Two bearings on a 12.01 mm shaft in a robot's wrist must keep their distance: a ball bearing 6901 and a needle bearing NA 4901. Their inner rings face each other 7.5 mm apart, and this part goes between them. A bevel gear pushes on the ball bearing's inner ring with up to 270 N toward the needle bearing, whose far side rests against a shoulder.

The inner ring of the ball bearing is about 15.8 mm across at its face; beyond that are the balls and the standing outer ring, which must not be touched. Around this part a second spacer, of 20 mm bore, stands still between the two outer rings. The shaft, both inner rings and this part turn together at up to 433 rpm, in grease. Quantity: 400 a year.

This is a plain ring, so the choices are its diameters and an easy way to make it. The length is the given 7.5 mm, with both ends square to the bore.

Outside it is 15.5 mm, just inside the 15.8 mm of the ball bearing's inner ring and over 2 mm clear of the outer spacer all round, so it can't rub on anything that stands still. The bore is 12.1 mm and slides over the shaft without a press.

That leaves 74 mm² of end face. The 270 N press it with under 4 MPa, so strength doesn't matter and the steel can be chosen for quick cutting: 11SMnPb30, turned from bar and parted off. Grease protects it, so it needs no coating.

CAD program (OpenSCAD, mm):

```openscad
// Shaft spacer.

$fn = 96;

SHAFT_D = 12;
SHAFT_BEARING_X = [18, 24, 31.5];  // ball bearing, spacers, needle bearing
SPACER_L = SHAFT_BEARING_X[2] - SHAFT_BEARING_X[1];
SPACER_D = 15.5;
SPACER_BORE = SHAFT_D + 0.1;
eps = 0.01;

module tube(d, bore, z0, z1) {
    translate([0, 0, z0])
        difference() {
            cylinder(d = d, h = z1 - z0);
            translate([0, 0, -eps])
                cylinder(d = bore, h = z1 - z0 + 2 * eps);
        }
}

tube(SPACER_D, SPACER_BORE, 0, SPACER_L);
```
